The wrist of a welding robot hangs on a reducer, and a second bearing ahead of it takes the tilt. This part holds that bearing. Positions run forward from the reducer's output face.

- Reducer case: nose 184 mm across, ending at -4; flange 214 mm across, facing forward at -14.
- Cross-roller bearing 120 x 180 x 25, sealed, from 32 to 57. A flat ring, 164 mm bore, clamps its outer race from the front.
- Twelve M8 screws on a 198 mm circle, the first at 15 degrees, run through ring, housing and flange.
- A hub, 136 mm across, turns inside.
- Tilt: 1,200 N m at rest, 2,450 in the hardest move.
- For zeroing, an 8 mm pin passes radially into the hub at 17, at 180 degrees, midway between two M8 screws. A 48 mm wide plate closes its hole with two M5 screws, 13 mm before and behind it.
- Light: it rides at the end of the arm.

Both bearings share one shaft, so the new seat must run true to the reducer's nose. A turned ring does this: the 184 mm recess and the 180 mm bearing seat are held to each other within 0.04 mm. Aluminium 6061-T6 keeps it light.

The ring is 214 mm across, like the flange, and runs from -14 to 57. Between the two seats the bore narrows to 164 mm. That gives the bearing's outer race a shoulder 8 mm high and leaves 14 mm round the hub.

A shim of about 1 mm between shoulder and outer race is ground to suit the hub's own shoulder. The shoulder therefore lies at 31, and the seat is 26 mm deep. In a seat of 25 mm, just the bearing's width, any shim pushes the bearing forward past 57.

The tilt pulls the hardest-loaded screw with 4 x 2,450 / (12 x 0.198) = 4.1 kN, little for an M8. The 9 mm holes leave 4.5 mm of wall to the bearing seat.

A milled flat, 104 mm from the axis, is 50 mm wide and seats the closing plate. It carries the reamed 8 mm hole and two M5 threads.

CAD program (build123d, mm):

```python
"""Roll bearing housing."""

import math
from functools import cache
from build123d import *

def level(z, x=0, y=0, way=1):
    """A plane at height z that looks up, or down."""
    return Plane((x, y, z), x_dir=(1, 0, 0), z_dir=(0, 0, way))


def end(x, y=0, z=0, way=1):
    """A plane at x that looks ahead, or back."""
    return Plane((x, y, z), x_dir=(0, 1, 0), z_dir=(way, 0, 0))


def radial(radius, angle, centre=(0, 0)):
    return centre[0] + radius * math.cos(math.radians(angle)), centre[1] + radius * math.sin(math.radians(angle))


def circle_of(count, radius, first=0):
    return [radial(radius, first + 360 * k / count) for k in range(count)]


PITCH = {3: 0.5, 4: 0.7, 5: 0.8, 6: 1, 8: 1.25, 10: 1.5, 12: 1.75, 16: 2, 20: 2.5, 24: 3}
CLEAR = {3: 3.4, 4: 4.5, 5: 5.5, 6: 6.6, 8: 9, 10: 11, 12: 13.5, 16: 17.5, 20: 22, 24: 26}
FIT = 0.02  # on the radius of the recess, so that the nose slips in
PRESS = 0.02  # off the radius of the bore that holds the bearing
ZERO_PIN = 8
PILOT = 3
SIZE_50 = dict(flange=214, body=175, nose=184, output=128, race=166, case_r=99, bolt_r=50, screws=9, screw=10, dowel=20, cup=62, bore=45, pilot=20, length=76, overall=90)
WAVE_FRONT = 14
WAVE_SCREWS = 12
HUB_LENGTH = 60
ROLL_BEARING = (120, 180, 25)
RING_BORE_D = 164
BEARING_AT = HUB_LENGTH - PILOT - ROLL_BEARING[2]  # from the reducer's output face
SHIM = 1  # room under the bearing's outer race
ZERO_4 = 17
GAUGE_FLAT = 104
GAUGE_SCREWS = [(0, -13), (0, 13)]
ROLL_HOUSING_D = SIZE_50["flange"]


def outline(points):
    """A face through the points; a third number rounds that corner, or chamfers it if it is negative."""
    points = [p for k, p in enumerate(points) if tuple(p[:2]) != tuple(points[k - 1][:2])]
    spots, turns = [Vector(*p[:2]) for p in points], []
    for k, (p, here) in enumerate(zip(points, spots)):
        size = p[2] if len(p) > 2 else 0
        back, on = (spots[k - 1] - here).normalized(), (spots[(k + 1) % len(spots)] - here).normalized()
        half = math.radians(back.get_angle(on)) / 2
        reach = size / math.tan(half) if size > 0 else -size
        middle = here + (back + on).normalized() * (size / math.sin(half) - size) if size > 0 else None
        turns.append((here + back * reach, middle, here + on * reach))
    edges = []
    for (start, middle, stop), following in zip(turns, turns[1:] + turns[:1]):
        if middle is not None:
            edges.append(Edge.make_three_point_arc(start, middle, stop))
        elif start != stop:
            edges.append(Edge.make_line(start, stop))
        edges.append(Edge.make_line(stop, following[0]))
    return Face(Wire(edges))


def turn(profile, plane=Plane.XY, mode=Mode.ADD):
    """Revolves a profile of (radius, height) about the plane's normal."""
    revolve(Plane(plane.origin, plane.x_dir, -plane.y_dir) * outline(profile), Axis(plane.origin, plane.z_dir), mode=mode)


def prism(points, plane, height, mode=Mode.ADD):
    extrude(plane * outline(points), height, dir=plane.z_dir, mode=mode)


def revolved(profile, plane):
    return Solid.revolve(Plane.XZ * outline(profile), 360, Axis.Z).moved(plane.location)


def each_plane(planes):
    return [planes] if isinstance(planes, Plane) else planes


def rectangle(u0, v0, u1, v1, corner=0):
    return [(u0, v0, corner), (u1, v0, corner), (u1, v1, corner), (u0, v1, corner)]


def cut_round(planes, spots, profile):
    tool = revolved(profile, Plane.XY)
    add([tool.moved(plane.location * Pos(*spot)) for plane in each_plane(planes) for spot in spots], mode=Mode.SUBTRACT)


def drill(plane, spots, diameter, depth):
    """Plain holes from the plane down, right through or with a flat bottom."""
    cut_round(plane, spots, rectangle(0, -depth, diameter / 2, 0))


def tap(plane, spots, size, depth, pitch=None):
    """Blind threads, with the tap drill three pitches deeper and its point."""
    pitch = pitch or PITCH[size]
    core, bottom = round(size - pitch + 0.01, 1) / 2, -depth - 3 * pitch
    cut_round(plane, spots, [(0, bottom - core * math.tan(math.radians(20))), (core, bottom), (core, -depth), (size / 2, -depth), (size / 2, 0), (0, 0)])


def centred(width, height, corner=0):
    return rectangle(-width / 2, -height / 2, width / 2, height / 2, corner)


def wave_spots(size):
    return circle_of(WAVE_SCREWS, size["case_r"], 15)


def zero_4(radius):
    return end(-radius, 0, ZERO_4, -1)


@cache
def make_roll_bearing_housing():
    """It sits on the reducer's nose. A shim under the bearing is ground to suit; it isn't drawn, but the seat has room for it."""
    skin, nose, seat, front = ROLL_HOUSING_D / 2, SIZE_50["nose"] / 2 + FIT, ROLL_BEARING[1] / 2 - PRESS, HUB_LENGTH - PILOT
    with BuildPart() as housing:
        turn([(nose, -WAVE_FRONT, -0.5), (skin, -WAVE_FRONT, -0.5), (skin, front, -0.5), (seat, front, -0.5), (seat, BEARING_AT - SHIM), (RING_BORE_D / 2, BEARING_AT - SHIM), (RING_BORE_D / 2, -2), (nose, -2)])
        drill(level(front), wave_spots(SIZE_50), CLEAR[8], front + WAVE_FRONT)
        prism(centred(ROLL_HOUSING_D, ROLL_HOUSING_D), zero_4(GAUGE_FLAT), skin, Mode.SUBTRACT)
        drill(zero_4(GAUGE_FLAT), [(0, 0)], ZERO_PIN, 30)
        tap(zero_4(GAUGE_FLAT), GAUGE_SCREWS, 5, 9.5)
    return housing.part


result = make_roll_bearing_housing()
```
